- Closes the belt and gear case that drives a robot vacuum's brush roller, and supports the outer ends of its shafts.
- Datum: the case's open face, z = 0, outward positive; positions are forward and up from the roller's axis.
- Pulley at (0, 0): 4 mm stub in a 4 × 9 × 4 ball bearing, which starts at z 0; 13 N.
- Steel pin, 3 across, at (9.95, 28.9), ends at z 1.5; 18 N. The gear on it has a gate mark 2.8 from its axis, on the end toward the lid.
- Motor shaft, 2.3 across, at (26.0, 26.9), ends at z −4.5. Its pinion ends at z −9.1 and must not creep off.
- Case: outside radii 13.4, 15.5 and 15.6 round roller, motor and pin. Bosses 5.4 across with 1.85 holes at (−7.9, 30.4), (32.8, 9.2), (19.8, 45.4).
- A wall stands at z 6.
- Yearly need: 60,000.

Two shafts depend on this lid for their alignment, so it is moulded in PC-ABS, which is stiff and creeps little under a steady belt pull.

The plate is 2 thick and follows the case's outline. The bearing needs more depth, so a 12 mm boss stands out to z 5.5, 0.5 short of the wall. Its seat grips the outer ring over a straight 2.8 and steps back behind the inner ring.

The pin enters a 3.05 hole for 1.5. At 18 N that is 18 / (3 × 1.5) = 4 MPa. The hole leaves only 0.3 of the plate, so a boss 6 across backs it on the outside, and a groove 0.5 deep round it clears the gear's gate mark.

A tube, 5.6 outside and 3.2 inside, reaches in 8.3 over the end of the motor's shaft. It ends 0.8 from the pinion, which therefore can't work off. Three 2.6 holes take the screws.

CAD program (build123d, mm):

```python
"""Roller drive lid. x forward, y up, z outward from the roller's axis; the case's open face, the brief's z = 0, lies at z = 16.5 here."""

import math
from build123d import *

def polar(length, angle, start=(0, 0)):
    return start[0] + length * math.cos(math.radians(angle)), start[1] + length * math.sin(math.radians(angle))


def centres(mesh):
    module, pinion, wheel = mesh
    return module * (pinion + wheel) / 2


WALL = 2
DRAFT = 0.6
RUN = 0.2
RING_PRESS = 0.08  # interference of the bearings' seats
SMALL_CLEAR = 2.6
SMALL_BOSS = 5.4
PINION_STOP = 8.2
STUB_BEARING = (4, 9, 4)
LAND = 2.8  # undrafted length of a moulded seat
ARM_WALL = 1.8
DRIVE_MESH = (0.6, 12, 42)
BELT_SPAN = 30.57
DRIVE_LINES = [71, -7]
COUNTER = polar(BELT_SPAN, DRIVE_LINES[0])
DRIVE_MOTOR = polar(centres(DRIVE_MESH), DRIVE_LINES[1], COUNTER)
DRIVE_ROOMS = [11.6, 13.7, 13.8]
DRIVE_INSIDE = 16.5
DRIVE_SCREWS = [(-7.9, 30.4), (32.8, 9.2), (19.8, 45.4)]
COUNTER_PIN = (3, 18)


def discs(d, *at):
    with BuildSketch() as shape:
        with Locations(*(at or [(0, 0)])):
            Circle(d / 2)
    return shape.sketch


def ring(outer_r, inner_r, at=(0, 0)):
    return discs(2 * outer_r, at) - discs(2 * inner_r, at)


def outline(*corners):
    """A polygon through (x, y), or (x, y, radius) where the corner is rounded."""
    points = [c[:2] for c in corners]
    clockwise = sum(a[0] * b[1] - b[0] * a[1] for a, b in zip(points, points[1:] + points[:1])) < 0
    with BuildSketch() as shape:
        Polygon(*(points[::-1] if clockwise else points), align=None)
        for x, y, r in (c for c in corners if len(c) == 3):
            fillet(shape.vertices().sort_by_distance((x, y, 0))[0], r)
    return shape.sketch


def hull(*circles):
    """The taut outline round circles (centre, radius), listed anticlockwise."""
    pairs = list(zip(circles, circles[1:] + circles[:1]))
    normals = [math.degrees(math.atan2(b[1] - a[1], b[0] - a[0]) - math.acos((ra - rb) / math.dist(a, b))) for (a, ra), (b, rb) in pairs]
    edges = []
    for ((a, ra), (b, rb)), before, after in zip(pairs, normals[-1:] + normals, normals):
        edges.append(Edge.make_three_point_arc(*(polar(ra, t, a) for t in (before, before + (after - before) % 360 / 2, after))))
        edges.append(Edge.make_line(polar(ra, after, a), polar(rb, after, b)))
    return Sketch([Face(Wire(edges))])


def prism(sketch, z0, z1, draft=DRAFT, on=Plane.XY):
    """The sketch drawn from z0 to z1, its sides leaning in toward z1."""
    solids = []
    for face in sketch.faces():
        solid = Solid.extrude(Pos(0, 0, z0) * face, (0, 0, z1 - z0))
        if draft:
            sides = [f for f in solid.faces() if abs(f.normal_at().Z) < 0.5]
            solid = solid.draft(sides, Plane((0, 0, z0), z_dir=(0, 0, z1 - z0)), draft)
        solids.append(on.location * solid)
    return solids


def lathed(section, at=(0, 0)):
    """The section (radius, z) revolved about the upright through at."""
    return [Pos(*at) * Rot(0, 0, -90) * Solid.revolve(Plane.XZ * face, 360, Axis.Z) for face in section.faces()]


def pad(sketch, z0, z1, draft=DRAFT, on=Plane.XY):
    add(prism(sketch, z0, z1, draft, on))


def pocket(sketch, z0, z1, draft=DRAFT, on=Plane.XY):
    add(prism(sketch, z0, z1, draft, on), mode=Mode.SUBTRACT)


def pierce(sketch, z0, z1, on=Plane.XY):
    pocket(sketch, z0, z1, 0, on)


def bearing_seat(size, floor, mouth):
    """A straight land that grips the outer ring, a tapered lead-in above it, and a step that clears the inner ring."""
    way, r = math.copysign(1, mouth - floor), (size[1] - RING_PRESS) / 2
    section = outline((0, floor - 0.4 * way), (r - 1.3, floor - 0.4 * way), (r - 1.1, floor), (r, floor), (r, floor + LAND * way), (r + 0.15, mouth), (0, mouth))
    add(lathed(section), mode=Mode.SUBTRACT)


def pinion_stop(at, root, end):
    """A tube beyond a motor's pinion, which keeps it on its shaft."""
    pad(discs(5.6, at), root, end)
    pocket(discs(3.2, at), end, root)


def gate_relief(at, pin, face, way):
    """A groove round a gear's pin, which clears the mark of the gear's gate."""
    pierce(ring(pin / 2 + 2.4, pin / 2 + 0.7, at), face, face + 0.5 * way)


def drive_outline(grow=0):
    return hull(*[(at, r + grow) for at, r in zip([(0, 0), DRIVE_MOTOR, COUNTER], DRIVE_ROOMS)])


seat = DRIVE_INSIDE + STUB_BEARING[2]
with BuildPart() as lid:
    pad(drive_outline(ARM_WALL) + discs(SMALL_BOSS, *DRIVE_SCREWS), DRIVE_INSIDE, DRIVE_INSIDE + WALL, 0)
    pad(discs(STUB_BEARING[1] + 3), DRIVE_INSIDE + WALL, seat + 1.5)
    bearing_seat(STUB_BEARING, seat, DRIVE_INSIDE)
    pad(discs(COUNTER_PIN[0] + 3, COUNTER), DRIVE_INSIDE + WALL, COUNTER_PIN[1] + 1.5, 0)
    pierce(discs(COUNTER_PIN[0] + 0.05, COUNTER), DRIVE_INSIDE, COUNTER_PIN[1] + RUN)
    gate_relief(COUNTER, COUNTER_PIN[0], DRIVE_INSIDE, 1)
    pinion_stop(DRIVE_MOTOR, DRIVE_INSIDE, PINION_STOP)
    pierce(discs(SMALL_CLEAR, *DRIVE_SCREWS), DRIVE_INSIDE, seat)

result = lid.part
```
